Two sockets operate a breaker, and only one may leave its open place at a time. This lever feels which one has moved and locks the other's mechanism.

Origin on the lever's pivot, at the rear plane; z forward.
- Pivot: a 13.94 mm journal, 74.2 mm between shoulder and clip.
- The socket axes are 48 mm to the left, 81.7 mm above and below.
- Front plane, z = 69 to 74: a disc of 41 mm radius on each axis. When open, its V-notch, 5 deep, faces the other disc.
- Rear plane, z = -0.5 to 4.5: a disc of 48 mm radius on each axis. When open, it shows a notch 6 deep with flanks at 55.5 and 64.5 mm from the pivot.
- Between the planes, a spring and its posts turn about the lower axis, out to 64 mm from it.
- The locked disc may push with 38 N m.
- The lever may rock by about 6°. Greased, indoors.
- 1,200 a year.

Feeling happens in the front plane and locking in the rear one, 69 mm apart, and both must keep the same angle. So I make one piece: two 5 mm thick levers on a common boss. Milling it from solid would turn most of the steel to chips, so it is investment-cast in 42CrMo4, with a 14 mm bore for the journal.

The boss is 20 mm across and 74 mm long. It lies about 85 mm from each socket axis, outside the spring.

The front lever has two round noses of 6 mm radius. It is longer than the gap between the discs by one notch. When one disc turns, its rim pushes that nose out, and the other nose has to lie in the opposite notch.

The rear lever ends in two teeth between 56 and 64 mm radius, so they slide into the curved notches with 0.5 mm of play. The push runs through the pivot and can't lift a tooth. On a tooth's inner flank its line passes only about 32 mm from the socket axis, so 38 N m make about 1,200 N. Over 8 by 5 mm it makes 30 MPa of shear. It also bends the tooth, which it meets about 13 mm beyond the root: 15.6 N m on a section modulus of 53 mm³ make about 290 MPa. So the casting is quenched and tempered, to a yield strength of at least 600 MPa.

The model, in FreeCAD:

```python
"""Breaker rocker."""

from math import atan2, cos, degrees, dist, radians, sin, sqrt

import FreeCAD as App
import Part
from FreeCAD import Vector

BREAKER_MAIN, BREAKER_EARTH = (758, 859), (747, 1022)
DISC_T = 5
HAND_Y = 314
BREAKER_HAND_Y = 250
DOG_Y = HAND_Y + DISC_T
DISC_R, HAND_R = 48, 41
STOUT_PIVOT = (18, 14, 10, 1.2)
ROCKER_ARM, NOSE_R, NOTCH = 48, 6, 5
DOG_R = (56, 64)
ROCKER_STEM = 12
ROCKER_BOSS = 20


def polar(r, angle, about=(0, 0)):
    return (about[0] + r * cos(radians(angle)), about[1] + r * sin(radians(angle)))


def heading(a, b):
    return degrees(atan2(b[1] - a[1], b[0] - a[0]))


def swung(p, angle, about=(0, 0)):
    return polar(dist(p, about), heading(about, p) + angle, about)


def outline(points, thick):
    """A flat plate with the points as its corners."""
    corners = [Vector(x, y, 0) for x, y in points]
    return Part.Face(Part.makePolygon(corners + corners[:1])).extrude(Vector(0, 0, thick))


def band(a, b, wide, thick, z):
    """A strap with round ends through the points."""
    r, angle = wide / 2, heading(a, b)
    places = [(a, -90), (b, -90), (b, 0), (b, 90), (a, 90), (a, 180)]
    p = [Vector(*polar(r, angle + turn, end), z) for end, turn in places]
    edges = [
        Part.LineSegment(p[0], p[1]).toShape(),
        Part.Arc(p[1], p[2], p[3]).toShape(),
        Part.LineSegment(p[3], p[4]).toShape(),
        Part.Arc(p[4], p[5], p[0]).toShape(),
    ]
    return Part.Face(Part.Wire(edges)).extrude(Vector(0, 0, thick))


def upright(edge):
    return isinstance(edge.Curve, Part.Line) and abs(edge.tangentAt(edge.FirstParameter).z) > 0.99


def rocker_head(span, z):
    """Longer than the gap between the hand discs by one notch, so only one of them can leave its open place."""
    x, reach = -ROCKER_ARM, span / 2 - HAND_R - NOSE_R
    nose = band((x, -reach - NOTCH), swung((x, reach + NOTCH - 0.8), degrees(NOTCH / -x)), 2 * NOSE_R, DISC_T, z)
    stem = Part.makeBox(ROCKER_ARM, ROCKER_STEM, DISC_T, Vector(x, -ROCKER_STEM / 2, z))
    return nose.fuse(stem)


def rocker_dog(span, half):
    """While one disc is turned, a tooth stands 4 deep in the other and holds it at open."""
    main, earth = ((-ROCKER_ARM, side * span / 2) for side in (-1, 1))
    root = sum(DOG_R) / 2
    reach = sqrt(root**2 - half**2)
    rim = Part.makeCylinder(DOG_R[1], DISC_T).cut(Part.makeCylinder(DOG_R[0], DISC_T))
    rim = rim.common(outline([(0, 0), earth, (-2 * DOG_R[1], 0), main], DISC_T))
    for centre in (swung(main, degrees(NOTCH / ROCKER_ARM)), earth):
        rim = rim.cut(Part.makeCylinder(DISC_R + 0.8, DISC_T, Vector(*centre, 0)))
    web = outline([(0, 7), (-reach, half), (-root, 0), (-reach, -half), (0, -7)], DISC_T)
    return rim.fuse(web)


span = dist(BREAKER_MAIN, BREAKER_EARTH)
half = span / 2 - DISC_R - NOTCH - 2.5
hand_y = BREAKER_HAND_Y
journal = STOUT_PIVOT[1]
long = DOG_Y - hand_y + DISC_T

boss = Part.makeCylinder(ROCKER_BOSS / 2, long)
lever = boss.multiFuse([rocker_dog(span, half), rocker_head(span, long - DISC_T)]).removeSplitter()

# The inner corners of the dog and of the head's stem
corners = []
for edge in lever.Edges:
    if upright(edge):
        c = edge.CenterOfMass
        in_dog = c.z < DISC_T and 1 < abs(c.y) < half
        in_head = c.z > long - DISC_T and abs(abs(c.y) - ROCKER_STEM / 2) < 0.01
        if in_dog or in_head:
            corners.append(edge)
lever = lever.makeFillet(3, corners)

lever = lever.cut(Part.makeCylinder(journal / 2, long))

result = lever
Part.show(result)
```
